- An encoder with its own bearings is clamped to the end of a motor shaft. This part keeps its case from turning, but lets it follow the shaft's run-out and small movements along the axis.
- Datum: the shaft axis.
- Motor side: two posts with M4 threads at (±30, 0), faces 7.4 mm across.
- Encoder side: two pads, 7 mm across, with M3 threads at (0, ±21.3). The pads face forward, and the posts' faces rearward.
- The encoder's hub, 14 mm across, turns in the middle.
- Room: 70 mm along x and 57 mm along y; corners are free out to (25, 22).
- Any twist reads as a position error, and the drive's control excites vibration up to several hundred hertz.
- Up to 7,000 rpm, 5,000 a year.

Stiff in twist and soft in every other way: a flat plate with slits does this in one piece. It is 0.6 mm stainless 301 spring strip, 48 x 44 mm, plus a foot for each post and an eye for each pad.

Slits free eight leaves, each 1.4 mm wide. Four run along y beside the feet, about 12 mm long, and bend when the encoder moves along x. Four run along x beside the eyes, about 14 mm long, and bend when it moves along y. Torque only pulls and pushes the leaves along their length. I estimate 6,600 Nm/rad in twist, about 450 N/mm sideways and 20 N/mm along the shaft, all to be measured.

The 16 mm hole leaves 1 mm round the hub. A compound die cuts everything in one stroke, so the leaves stay flat. Tumbling takes off the burrs from which a crack could start, and the slits' corners are rounded for the same reason.

The model, in build123d:

```python
"""Encoder flexure. Flat, so that torque only pushes and pulls along its eight leaves: 6600 Nm/rad, on which the encoder rings at 1600 Hz.
They bend for run-out (about 450 N/mm) and for play along the shaft (20 N/mm). The encoder's offset is stored, not set."""

from build123d import *

CLEAR_HOLE = {2.5: 2.7, 3: 3.4, 4: 4.5}
POST_X = 30
FLEXURE_T, FLEXURE_SIZE, FLEXURE_R, FLEXURE_HOLE = 0.6, (48, 44), 2, 16
LEAF_W, SLIT_W, SLIT_END, FOOT_W, FOOT_END, EYE_D = 1.4, 1.2, (17.5, 17), 10, 34, 7.2
FLEXURE_SCREWS = FLEXURE_SIZE[1] - LEAF_W


def both_sides(half):
    """Corners on the +x side, completed by their mirror image."""
    return half + [(-x, *rest) for x, *rest in reversed(half)]


def both_ends(quarter):
    """Corners above the x axis, led by their mirror image below it."""
    return [(x, -y, *rest) for x, y, *rest in reversed(quarter)] + quarter


def outline(corners, plane=Plane.XY):
    """A sketch through corners (x, y) or (x, y, radius)."""
    area = sum(a[0] * b[1] - a[1] * b[0] for a, b in zip(corners, corners[1:] + corners[:1]))
    with BuildSketch(plane) as sketch:
        Polygon(*[c[:2] for c in corners[::1 if area > 0 else -1]], align=None)
        for x, y, radius in (c for c in corners if len(c) == 3):
            fillet(sketch.vertices().sort_by_distance((x, y, 0))[0], radius)
    return sketch.sketch


def flexure_corners():
    """A plate with a foot on two sides and an eye on the other two."""
    (x, y), eye = (v / 2 for v in FLEXURE_SIZE), EYE_D / 2
    return both_sides(both_ends([(FOOT_END, FOOT_W / 2, FLEXURE_R), (x, FOOT_W / 2, 0.5), (x, y, FLEXURE_R), (eye, y, 0.5), (eye, FLEXURE_SCREWS / 2 + eye, FLEXURE_R)]))


def flexure_slits():
    """Each frees two leaves along an edge, from the plate's corners to a foot or an eye."""
    (x, y), eye, r = (v / 2 - LEAF_W for v in FLEXURE_SIZE), EYE_D / 2, 0.5
    low = FLEXURE_SCREWS / 2 - eye
    side = both_ends([(x, SLIT_END[1], r), (x - SLIT_W, SLIT_END[1], r)])
    top = both_sides([(eye, low, 1), (eye, y, r), (SLIT_END[0], y, r), (SLIT_END[0], y - SLIT_W, r), (eye + SLIT_W, y - SLIT_W, r), (eye + SLIT_W, low - SLIT_W, 1 + SLIT_W)])
    return [[(way * u, way * v, radius) for u, v, radius in slit] for slit in (side, top) for way in (1, -1)]


with BuildPart() as flexure:
    extrude(outline(flexure_corners()), FLEXURE_T)
    for slit in flexure_slits():
        extrude(outline(slit), FLEXURE_T, mode=Mode.SUBTRACT)
    Hole(FLEXURE_HOLE / 2)
    with PolarLocations(FLEXURE_SCREWS / 2, 2, 90):
        Hole(CLEAR_HOLE[3] / 2)
    with PolarLocations(POST_X, 2):
        Hole(CLEAR_HOLE[4] / 2)

result = flexure.part
```
